Design the control front of a bench instrument, 2,000 a year, for gloved hands and frequent wiping. Its flat face leans back 35° from upright; from a datum on that face (x to the right, y up the slope) it shows a display of 99 × 11 at (45, 14), lamps of 3 at (113, 18) and (113, 8), five keys of 12.5 at x -1, 15, 35, 57 and 81 and one of 16.5 at x 107, all at y -9.5, under one glued film that must flex over each key. A circuit board lies 11 behind the face, with holes for 2.9 tapping screws at (7, -21), (46, -21), (93, -21), (-14, 13) and (122, 13); the panel fills the body's front between the housing's seams at 133 either side of the middle, where two M4 screws per side, 75 apart in height, pass through it into steel lugs.

The panel continues a curved body and carries the board, so it is moulded in PC-ABS V0 with a 3 mm wall. The mould pulls square to the sloping face. Window, board bosses and key holes then come straight out of the tool, except the one key hole that takes the sprue and is drilled.

The key holes leave 0.15 mm round each key, enough to slide. Only 2.6 mm of wall guides a key, so the gap alone would let it tilt by about 5°; at rest the key's own flange, 0.4 mm behind the panel, stops it at about 3°. Round each hole the face is sunk by 0.4 mm over a width of about 3. The film spans this ring free of glue and can give under a finger.

Five bosses of about 6 mm reach back to the board at 11 mm, with tapered pilot holes for the screws. Flanges 3 mm thick run back along both seams. Their four 4.5 mm holes lie across the pull and are drilled in a jig.

The part in CadQuery (millimetres):

```python
"""Front panel, as it stands in the instrument: z = 0 is the bench and x = 0 the body's middle.
The brief's datum is the origin of facet, whose x and y are the brief's."""

from math import acos, cos, radians, sin, tan
import cadquery as cq

half_width, belt_z, top_z, wall, side_draft = 165, 38, 202, 3, 0.6
front_line = [(-209, belt_z), (-207.5, 95), (-205, 130), (-199.5, 154), (-187, 175), (-168, 191), (-144, top_z)]
front_bow, top_bow, corner_r, edge_r = 14, 2, 33, 3
seam_x, seam_y, seam_splay = 133, -197, 1.2
joint_line = [(-172, belt_z), (-145, top_z)]  # rear edge of the front panel's flanges
lug_y = -176
lug_bolts = (22, 97)
cover_front = 178
facet_tilt, facet_left, scoop_r = 35, -22, 22
facet = cq.Plane(origin=(0, -183, 163), xDir=(1, 0, 0), normal=(0, -cos(radians(facet_tilt)), sin(radians(facet_tilt))))
keys = [(x, -9.5) for x in (-1, 15, 35, 57, 81, 107)]
key_d = 12.5
start_d = 16.5
lamps, display_at, display_size = [(113, 18), (113, 8)], (45, 14), (99, 11)
key_gap = 0.15
panel_depth = 11
relief_w, relief_depth = 3, 0.4  # round each key the film spans a hollow, free of adhesive
key_sizes = [key_d] * 5 + [start_d]
panel_bosses = [(7, -21), (46, -21), (93, -21), (-14, 13), (122, 13)]
lean = tan(radians(side_draft))


def turn(axis, angle):
    return cq.Location((0, 0, 0), axis, angle)


seam = cq.Location((seam_x, seam_y, belt_z)) * turn((0, 0, 1), -seam_splay) * turn((0, 1, 0), side_draft)


def plan(z, half, front, bow, corner, rear):
    """The body seen from above: straight sides and a bowed front."""
    bow_r = (half**2 + bow**2) / (2 * bow)
    sweep = acos((half - corner) / (bow_r - corner))
    x, y = half - corner, front + bow_r - (bow_r - corner) * sin(sweep)  # centre of the right corner
    mid_x, mid_y = x + corner * cos(sweep / 2), y - corner * sin(sweep / 2)
    end_x, end_y = x + corner * cos(sweep), y - corner * sin(sweep)
    return (
        cq.Workplane("XY", origin=(0, 0, z))
        .moveTo(-half, rear)
        .lineTo(-half, y)
        .threePointArc((-mid_x, mid_y), (-end_x, end_y))
        .threePointArc((0, front), (end_x, end_y))
        .threePointArc((mid_x, mid_y), (half, y))
        .lineTo(half, rear)
        .close()
        .val()
    )


def body(inset):
    """The front body, inset from its skin, with the scoop for the controls."""
    line, sections = cq.Edge.makeSpline([cq.Vector(y, z, 0) for y, z in front_line]), []
    for k in range(13):
        at, way = line.positionAt(k / 12), line.tangentAt(k / 12)
        z = {0: belt_z - inset, 12: top_z - inset}.get(k, at.y - inset * way.x)
        bow = top_bow + (front_bow - top_bow) * (at.x - front_line[-1][0]) / (front_line[0][0] - front_line[-1][0])
        sections.append(plan(z, half_width - inset - (z - belt_z) * lean, at.x + inset * way.y, bow, corner_r - inset, cover_front + inset))
    skin = cq.Workplane(obj=cq.Solid.makeLoft(sections))
    if inset < edge_r:
        skin = skin.faces(">Z").edges("not >Y").fillet(edge_r - inset)
    scoop_plane = cq.Plane(
        origin=facet.toWorldCoords((facet_left + 100, 80, 30)), xDir=facet.xDir, normal=facet.yDir * -1
    )
    scoop = (
        cq.Workplane(scoop_plane)
        .placeSketch(cq.Sketch().rect(200 + 2 * (scoop_r + inset), 60 + 2 * inset).vertices().fillet(scoop_r + inset))
        .extrude(160)
    )
    return skin.cut(scoop)


def front_bay(wider):
    """What lies between the two seams, in front of the joint."""
    (y0, z0), (y1, z1) = joint_line
    half = (
        cq.Workplane("YZ")
        .polyline([(2 * y0 - y1, 2 * z0 - z1), (2 * y1 - y0, 2 * z1 - z0), (-400, 2 * z1 - z0), (-400, 2 * z0 - z1)])
        .close()
        .extrude(200)
    )
    outside = cq.Workplane().box(400, 1000, 1000, centered=(False, True, True)).val()
    half = half.cut(cq.Workplane(obj=outside.moved(seam * cq.Location((wider, 0, 0)))))
    return half.union(half.mirror("YZ"))


def lug_place(side):
    x = side * (seam_x + wall + (lug_y - seam_y) * tan(radians(seam_splay)))
    return cq.Location((x, lug_y, belt_z)) * turn((0, 0, 1), 90 - side * (90 + seam_splay))


flange_bolts = [
    lug_place(side) * turn((0, 1, 0), side_draft) * cq.Location((-2 * wall, 0, z)) * turn((0, 1, 0), 90)
    for side in (1, -1)
    for z in lug_bolts
]


def panel_openings(depth):
    display = (
        cq.Workplane(facet)
        .center(*display_at)
        .placeSketch(cq.Sketch().rect(*display_size).vertices().fillet(0.5))
        .extrude(-depth)
    )
    return display.union(cq.Workplane(facet).pushPoints(lamps).circle(1.6).extrude(-depth))


holes = True

p = body(0).intersect(front_bay(0))
p = p.cut(body(wall).intersect(front_bay(-wall)))

p = p.cut(panel_openings(wall + 1))
for at, d in zip(keys, key_sizes):
    p = p.cut(cq.Workplane(facet).moveTo(*at).circle(d / 2 + key_gap).extrude(-wall - 1))
    p = p.cut(cq.Workplane(facet).moveTo(*at).circle(d / 2 + relief_w).extrude(-relief_depth))

boss = cq.Solid.makeCone(2.9, 3.05, panel_depth - wall + 0.5)
pilot = cq.Solid.makeCone(1.2, 1.12, 9)
boss_points = cq.Workplane(facet).workplane(offset=-panel_depth).pushPoints(panel_bosses)
p = p.union(boss_points.eachpoint(lambda loc: boss.moved(loc), True))
p = p.cut(boss_points.eachpoint(lambda loc: pilot.moved(loc), True))

if holes:
    for b in flange_bolts:
        p = p.cut(cq.Workplane(cq.Plane(b)).workplane(offset=-1).circle(4.5 / 2).extrude(2 * wall))

result = p
```
